We need 800 rollers a year to press on the smooth back of a 9 mm wide toothed belt and keep it tight inside a closed robot arm. Each turns on two 624 bearings (4 x 13 x 5 mm) stacked from height 0 to 10; their inner rings are clamped between a boss above and a screw head 7.6 mm across below, and the belt runs from height 0 to 9. The tensioner's face is at height 10.5, the arm's lid at -2.5, and the arm's wall leaves a circle 36 mm across when the roller is drawn back. The belt turns through about 50 degrees here, which loads the roller with some 700 N in a bump, and it drives the roller at about 125 rpm in clean, dry air.

Room sets the diameter. Flanges of 35 mm just pass the wall, and with 1.5 mm of height to guide the belt they leave a 32 mm track. That is as gentle a reverse bend as the space allows.

The track is 9.4 mm wide, from -0.2 to 9.2, so the belt has 0.2 mm on each side. Both flanges are 0.8 mm thick.

I turn the roller from 6061 and anodise it. The bearings press into a 12.99 mm seat from the top and stop on a 1 mm lip. The lip's 11 mm bore touches only the outer ring and clears the screw head by 1.7 mm a side. Between seat and track there is 9.5 mm of metal, ample for 700 N.

From -1 to 10 high, the roller clears the tensioner by 0.5 mm and the lid by 1.5.

CAD program (CadQuery, mm):

```python
"""Idler roller."""

import cadquery as cq

PRESS = 0.02
IDLER = (4, 13, 5)
ROLLER_D = 32
ROLLER_FLANGE = (35, 0.8)

ROLLER_TRACK = (ROLLER_FLANGE[1] - 1, 2 * IDLER[2] - ROLLER_FLANGE[1])  # between the flanges; its bearings stand on z = 0


def make_idler_roller():
    (flange, _), (low, high), seat_d, top = ROLLER_FLANGE, ROLLER_TRACK, IDLER[1] - PRESS / 2, 2 * IDLER[2]
    seat = cq.Workplane("XY").circle(seat_d / 2).extrude(top)
    track = cq.Workplane("XY", origin=(0, 0, low)).circle(flange / 2 + 1).circle(ROLLER_D / 2).extrude(high - low)
    return (
        cq.Workplane("XY", origin=(0, 0, -1))
        .circle(flange / 2)
        .circle(IDLER[1] / 2 - 1)
        .extrude(top + 1)
        .cut(seat)
        # every rim but the inside corner of the bearing seat
        .edges("%CIRCLE")
        .filter(lambda e: abs(e.Center().z) > 0.1 or e.radius() < seat_d / 2 - 0.1)
        .chamfer(0.3)
        .cut(track)
    )


result = make_idler_roller()
```
